Technicians draw a laser scanner and a motor driver out through the front of an indoor robot. This cover shuts that hatch. Heights are from the floor, x from the middle line.
- Shell: 3.5 mm thick, upright here, outer plan |x/247|^2.55 + |(y+5.5)/251.5|^2.55 = 1, y forward.
- Hatch: 200 mm wide, from 86 mm up to 146 mm. There it opens into the scanner's slot, 320 mm wide, which must stay clear.
- M3 inserts in the shell at x = ±106, heights 96 and 134 mm.
- The skirt's top edge is at 74 mm.
- The cover carries two snap-in ultrasonic sensors, 18 mm across, whose barbs need a wall of 3.5 mm. They stand at x = ±52, 108 mm up, and look out square to the wall.
- Wiped with disinfectant; light knocks.
- 150 a year.

The cover lies on a curved wall and needs local thickening, so at 150 a year it is sintered in PA12, then filled and painted for wiping. A mould would not pay.

It sits on the outside of the shell and follows its curve with a gap of 0.15 mm, about 2.5 mm thick. Lying on top, it needs no rebate in the shell. It is 228 mm wide, a lap of 14 mm at each side, which takes the screws. Below it laps by 10 mm and ends at 76 mm, 2 mm above the skirt. Its upper edge stops level with the slot's sill at 146 mm, so it hides nothing from the scanner.

Behind each sensor a 26 mm pad brings the wall up to the 3.5 mm that the barbs need, and the hole runs square to the curve. Four 3.6 mm holes have shallow flats, so that the button heads seat squarely on the curved face.

The part in CadQuery (millimetres):

```python
"""Front cover. It shuts the front hatch up to the lidar's slot, and carries two sonars."""

import math
import cadquery as cq

BASE_PLAN = (247, 257, 246, 2.55)
WAIST_PLAN = (187, 185, 193, 2.35)
BELL_ROWS = [(60, *BASE_PLAN), (200, *BASE_PLAN), (230, 243, 253, 241, 2.55), (256, 226, 235, 226, 2.52), (290, 210, 217, 212, 2.48),
             (335, 200, 204, 203, 2.43), (400, 194, 196, 197, 2.38), (490, 189, 189, 194, 2.35), (610, *WAIST_PLAN), (720, *WAIST_PLAN)]  # height, plan
BELL_LEVELS = range(62, 720, 16)
WALL = 3.5
LIDAR_SLOT = (320, 146, 180)  # width, foot and top; the lidar and the front cliff sensors look through it
FRONT_HATCH, FRONT_LAP, FRONT_SCREW_Z = (200, 86), 10, (96, 134)  # width and foot of the opening under the slot, and its cover's lap below
SONAR_Z, SONAR_BEARINGS, SONAR_D = 108, (52, 78, 102, 128), 18
HATCH_LAP, HATCH_T, HATCH_SCREW = 14, 2.6, 5  # their covers' lap and thickness, and the screws' distance from the opening
SIDES = (1, -1)


def rod(start, way, d, length):
    """A cylinder from start along way."""
    return cq.Workplane(cq.Plane(origin=start, normal=way)).circle(d / 2).extrude(length)


def blend(rows, at):
    """The row at this station, on curves that pass through the given rows and never overshoot them."""
    rates = [[(v - u) / (b[0] - a[0]) for u, v in zip(a, b)] for a, b in zip(rows, rows[1:])]
    slopes = [rates[0], *([2 * p * q / (p + q) if p * q > 0 else 0 for p, q in zip(a, b)] for a, b in zip(rates, rates[1:])), rates[-1]]
    k = sum(row[0] <= at for row in rows[1:-1])
    step = rows[k + 1][0] - rows[k][0]
    t = (at - rows[k][0]) / step
    return [(1 + 2 * t) * (1 - t) ** 2 * a + t * (1 - t) ** 2 * step * p + t * t * (3 - 2 * t) * b + t * t * (t - 1) * step * q
            for a, b, p, q in zip(rows[k], rows[k + 1], slopes[k], slopes[k + 1])][1:]


def outline(plan, inset=0, z=0, count=24):
    """Points round a plan from the middle of its front, inset square to it."""
    half, rear, front, n = plan
    length, points = (front + rear) / 2, []
    for k in range(count):
        s, c = math.sin(k * math.tau / count), math.cos(k * math.tau / count)
        u, v = (w * (abs(s) ** n + abs(c) ** n) ** (-1 / n) for w in (s, c))
        normal = cq.Vector(math.copysign(abs(u) ** (n - 1), u) / half, math.copysign(abs(v) ** (n - 1), v) / length, 0).normalized()
        points.append(cq.Vector(half * u, front - length + length * v, z) - normal * inset)
    return points


def hoop(plan, inset=0, z=0):
    points = outline(plan, inset, z)
    return cq.Wire.assembleEdges([cq.Edge.makeSpline(points, periodic=True, parameters=list(range(len(points) + 1)))])


def bell(inset=0):
    """The lower body, or what lies so far under its skin."""
    slope = lambda z: (blend(BELL_ROWS, z + 1)[0] - blend(BELL_ROWS, z - 1)[0]) / 2
    return cq.Solid.makeLoft([hoop(blend(BELL_ROWS, z), inset * math.hypot(1, 1.05 * slope(z)), z) for z in BELL_LEVELS])


def on_skin(body, start, way):
    """Where a ray from start, inside the body, leaves it, and the normal there."""
    ray = cq.Edge.makeLine(start, start + way * 400).intersect(body)
    point = max((vertex.Center() for vertex in ray.Vertices()), key=lambda p: p.dot(way))
    spot = cq.Vertex.makeVertex(*point.toTuple())
    face = min(body.Faces(), key=lambda f: f.distance(spot))
    return point, face.normalAt(point)


(width, foot), sill = FRONT_HATCH, LIDAR_SLOT[1]
low = foot - FRONT_LAP
skin, outside = bell(), bell(-HATCH_T)

window = (
    cq.Workplane("XZ", origin=(0, 300, (low + sill) / 2))
    .rect(width + 2 * HATCH_LAP, sill - low)
    .extrude(150)
    .edges("|Y")
    .fillet(8)
)
cover = cq.Workplane(obj=outside).intersect(window).cut(cq.Workplane(obj=bell(-0.15)))

for bearing in SONAR_BEARINGS[1:3]:
    way = cq.Vector(math.cos(math.radians(bearing)), math.sin(math.radians(bearing)), 0)
    point, normal = on_skin(outside, cq.Vector(0, 0, SONAR_Z), way)
    cover = cover.union(rod(point - normal, -normal, SONAR_D + 8, WALL - 1))  # as thick here as the shell, for the sonar's barb
    cover = cover.cut(rod(point + normal, -normal, SONAR_D, WALL + 2))

for z in FRONT_SCREW_Z:
    for s in SIDES:
        point, normal = on_skin(skin, cq.Vector(s * (width / 2 + HATCH_SCREW + 1), 0, z), cq.Vector(0, 1, 0))
        cover = cover.cut(rod(point - normal, normal, 3.6, HATCH_T + 2))
        cover = cover.cut(rod(point + normal * (HATCH_T - 0.4), normal, 6.5, 2))

result = cover
```
